In an outdoor meter box, an insulating terminal block anchors one incoming supply cable and holds two live buses apart. The same block is used left and right of the middle.

Origin: the terminal's axis, on the earthed back's inner face; x across, y up.

- The back has M6 studs, 18.5 mm high, at x = ±22, y = 3.
- The terminal is a bought brass insert, M10, 16 mm across and 20 long, to be moulded in. A 25 mm wide feeder bar seats on it, 57.5 mm off the back, and runs up to a bus.
- The buses are 25 x 5 mm, centred at y = 42 and 90. Their rear faces are 14.5 mm off the back. They are put in from the front.
- The cable lug's screw is tightened to 23 N m.
- In a 10 kA fault the buses repel with 1.2 N/mm over 419 mm, shared by two blocks.
- Live metal stays 12.7 mm from the back. -30 to 60 °C, 40,000 a year.

Cable and fault forces both have to reach the back through plastic, so one moulding combines a tower, a foot and a rail.

The tower is 25 x 24 mm at its top and puts the insert's face at 57.5 mm, so the feeder is clamped on brass. Its foot is 62 mm wide. The lug's torque reaches the two studs, 44 mm apart, as 23 / 0.044 = 520 N each.

The rail runs up under both buses, with notches 26 mm wide and 4 mm deep. They are open to the front, so the bars simply swing in. In a fault each block takes 1.2 x 419 / 2 = 250 N from a bus. The end wall beyond the upper notch is 6 mm thick and 12 wide: 250 / 72 = 3.5 MPa in shear.

A 16 mm well from below cores the tower, leaving 5 mm of plastic under the insert. The block is symmetrical, so it suits both sides.

Glass polyester insulates and stays stiff in the heat. It is compression moulded round the insert, and the outer walls widen by 1 degree towards the foot for release.

The model, in build123d:

```python
"""Bus brace. Terminal block: its tower carries a line lug, and its rail holds both buses in notches against fault forces"""

from build123d import *

T = 1.5
M6_HOLE = 6.6
WELL_D = 16
INSERT_D, WAIST_D, WAIST_L = 16, 14.5, 3  # moulded-in parts are knurled and have a waist
DRAFT = 1
BAR_W = 25
BUS_T = 5
UPPER_Y = 325
LOWER_Y = 277
BUS_Z = 21
LINE_Y = 235
LINE_Z = 64
TOWER_L = 24
TOWER_H = LINE_Z - BUS_T - T
INSERT_L = 20
RAIL_W, RAIL_H, RAIL_END = 12, 18.5, 19
BRACE_FOOT, BRACE_FOOT_H, BRACE_STUD_X, BRACE_STUD_Y = (62, 18), 10, 22, 3


def peg(d, h):
    """A cylinder that stands on z = 0."""
    return Solid.make_cylinder(d / 2, h)


def insert_body(length):
    """What the plastic grips of a moulded-in part, whose face is z = 0."""
    with BuildPart() as body:
        add(Pos(0, 0, -length) * peg(INSERT_D, length))
        with Locations((0, 0, -length / 2)):
            Cylinder(INSERT_D, WAIST_L, mode=Mode.SUBTRACT)
            Cylinder(WAIST_D / 2, WAIST_L)
    return body.part


with BuildPart() as brace:
    with BuildSketch(Plane.XY.offset(TOWER_H)):
        Rectangle(BAR_W, TOWER_L)
    extrude(amount=-TOWER_H, taper=-DRAFT)
    with BuildSketch(Plane.XY.offset(RAIL_H)):
        Rectangle(RAIL_W, UPPER_Y - LINE_Y + RAIL_END, align=(Align.CENTER, Align.MIN))
    extrude(amount=-RAIL_H, taper=-DRAFT)
    with BuildSketch(Plane((0, BRACE_STUD_Y, BRACE_FOOT_H))):
        RectangleRounded(*BRACE_FOOT, 6)
    extrude(amount=-BRACE_FOOT_H, taper=-DRAFT)
    with BuildSketch(Plane.XY.offset(BUS_Z - BUS_T - T)), Locations((0, UPPER_Y - LINE_Y), (0, LOWER_Y - LINE_Y)):
        Rectangle(2 * RAIL_W, BAR_W + 1)
    extrude(amount=BUS_T, taper=-5, mode=Mode.SUBTRACT)
    with BuildSketch(Plane((0, BRACE_STUD_Y, 0))), GridLocations(2 * BRACE_STUD_X, 0, 2, 1):
        Circle(M6_HOLE / 2)
    extrude(amount=BRACE_FOOT_H, taper=-DRAFT, mode=Mode.SUBTRACT)
    with BuildSketch():
        Circle(WELL_D / 2)
    extrude(amount=TOWER_H - INSERT_L - 5, taper=DRAFT, mode=Mode.SUBTRACT)
    add(Pos(0, 0, TOWER_H) * insert_body(INSERT_L), mode=Mode.SUBTRACT)

result = brace.part
```
